A pneumatic clamp for welding fixtures has a steel head whose shaft bore is open at one end. This part closes that end for the life of the clamp. The datum is the flat seat round the bore, 38 mm across.

- The bore is 33.7 JS8 with a 0.3 mm chamfer at its mouth.
- A shaft end of 28.5 mm diameter turns 4 mm below the seat. It must not be touched.
- A needle bearing fills the bore from 6 mm below the seat.
- Outside the seat, the head's surface lies 1 mm lower.
- Weld spatter must stay out and grease in. There is no air pressure behind the part.
- It must hold in any bore within tolerance and never work loose.
- 2,000 are needed a year.

The bore may vary by ±0.02 mm, so the cap must grip in the widest one and still go into the narrowest. I make it a press-in cap with a thin skirt, which gives as a core plug does. The skirt is 33.78 mm outside and 31 mm inside, a wall of 1.4 mm, and sits nominally 0.08 mm tight. A solid spigot would be far stiffer, and its press force would swing much more with the tolerance.

The skirt is 3.5 mm long, which leaves 2.5 mm to the bearing and 0.5 mm to the plane of the shaft's end. A 0.5 mm chamfer leads it in.

The top plate is 42 mm across and 3 mm thick. It stops on the seat, covers it whole and has a 2 mm radius on its outer edge. All of this turns from bar, so free-cutting steel suits, blackened against rust.

The model, in FreeCAD:

```python
"""Shaft cap."""

import FreeCAD as App
import Part
from FreeCAD import Vector

LEAD_IN = 0.5
EDGE_R = 2
MOUTH_D = 33.7
CAP_D, CAP_T = 42, 3
CAP_SPIGOT, CAP_TIGHT, CAP_BORE = 3.5, 0.08, 31  # a thin skirt, which gives as a core plug's does


def half_section(points):
    """The face of a turned piece, from (diameter, z) corners."""
    corners = [Vector(d / 2, 0, z) for d, z in points]
    return Part.Face(Part.makePolygon(corners + corners[:1]))


spigot = MOUTH_D + CAP_TIGHT
section = half_section([(0, 0), (CAP_BORE, 0), (CAP_BORE, -CAP_SPIGOT), (spigot - 1, -CAP_SPIGOT), (spigot, LEAD_IN - CAP_SPIGOT),
                        (spigot, 0), (CAP_D, 0), (CAP_D, CAP_T), (0, CAP_T)])
cap = section.revolve(Vector(0, 0, 0), Vector(0, 0, 1), 360)
top_edges = [e for e in cap.Edges if isinstance(e.Curve, Part.Circle) and e.CenterOfMass.z > CAP_T - 0.01]
cap = cap.makeFillet(EDGE_R, top_edges)

result = cap
Part.show(result)
```
